- Carries the power electronics along one side of a robot; the other side needs the same.
- Datum: x back from the wheel axle, z up from the floor, in mm.
- Frame: 20 mm square tubes with 4.8 tapping screws at x = -305 and 150, z = 180 and 250.
- Units, all centred at z = 212 and 84 high or less, with two M4 screws each: drives at x = -185 and -10 (screws 132 apart), a contactor at 103 (62 apart), a relay or converter at 212 (92 apart). Together 1.7 kg.
- A wheel guard, held by M4 screws at x = ±74, z = 178.
- Left side only: two M12 switches at x = -97, z = 182 and 226, and two motor leads through a 24 mm grommet for 4 mm sheet at x = -278, z = 222.
- Room: z from 165 to 260; another bracket begins at x = 270.
- The robot's mass is limited. 600 a year.

Nothing here needs a bend: frame, units and guard all meet one upright plane. So the tray is a flat plate, 581 × 90 mm, cut by laser. It reaches from the front post's edge to x = 266, 4 mm short of the next bracket, and from z = 168 to 258, which backs the 84 mm units over their full height.

At 4 mm thick it fits the grommet and gives the M4 screws enough thread to do without nuts. In 5052 aluminium it weighs about 0.6 kg; steel would come to 1.6 kg, twice per robot.

The right side needs neither switch holes nor grommet, but I cut them in both. One drawing then serves both sides, because all positions run from the same axle and the plate has no inner or outer face. The frame holes are 5.3 mm for 4.8 mm screws.

The part in CadQuery (millimetres):

```python
"""Drive tray, drawn lying flat: x runs back from the wheel axle, y is the height above the floor (the brief's z), and z is the plate's thickness."""

import cadquery as cq

HOOD_SCREW_X = 305
TUBE = 20
FRAME_TOP = 260
TRAY_T = 4
TRAY_Z = 168
TRAY_H = 90
TRAY_END = 266
TRAY_SCREW_Z = (180, FRAME_TOP - TUBE / 2)
GROMMET_X, GROMMET_Z, GROMMET_HOLE = -278, 222, 24
GUARD_SCREW_X = 74
GUARD_SCREW_Z = 178
PIVOT_X = 150
POST_X = (-HOOD_SCREW_X, PIVOT_X)
FLAG_X = -97
LIMIT_Z = (182, 226)
SENSOR_HOLE = 12.4
EAR = 12
UNITS = {
    "Servo drive": (120, 84, 34),
    "Contactor": (50, 76, 34),
    "Converter": (80, 84, 34),
}
DRIVE_X, CONTACTOR_X, SIDE_UNIT_X, UNIT_Z = (-185, -10), 103, 212, 212


def ears(name, at):
    """The two screws of a unit that stands there."""
    return [(at[0] + s * (UNITS[name][0] + EAR) / 2, at[1]) for s in (-1, 1)]


TRAY_UNITS = [*(("Servo drive", x) for x in DRIVE_X), ("Contactor", CONTACTOR_X), ("Converter", SIDE_UNIT_X)]
TRAY_UNIT_SCREWS = [p for name, x in TRAY_UNITS for p in ears(name, (x, UNIT_Z))]
TRAY_SCREWS = [(x, z) for x in POST_X for z in TRAY_SCREW_Z]
GUARD_SCREWS = [(s * GUARD_SCREW_X, GUARD_SCREW_Z) for s in (-1, 1)]

x0, x1 = POST_X[0] - TUBE / 2, TRAY_END
tray = (
    cq.Workplane("XY", origin=(x0, TRAY_Z, 0))
    .box(x1 - x0, TRAY_H, TRAY_T, centered=False)
    .edges("|Z")
    .fillet(5)
    .faces(">Z")
    .workplane(origin=(0, 0, 0))
    .pushPoints(TRAY_SCREWS)
    .hole(5.3)
    .pushPoints(TRAY_UNIT_SCREWS + GUARD_SCREWS)
    .hole(4)
    .pushPoints([(FLAG_X, z) for z in LIMIT_Z])
    .hole(SENSOR_HOLE)
    .pushPoints([(GROMMET_X, GROMMET_Z)])
    .hole(GROMMET_HOLE)
)

result = tray
```
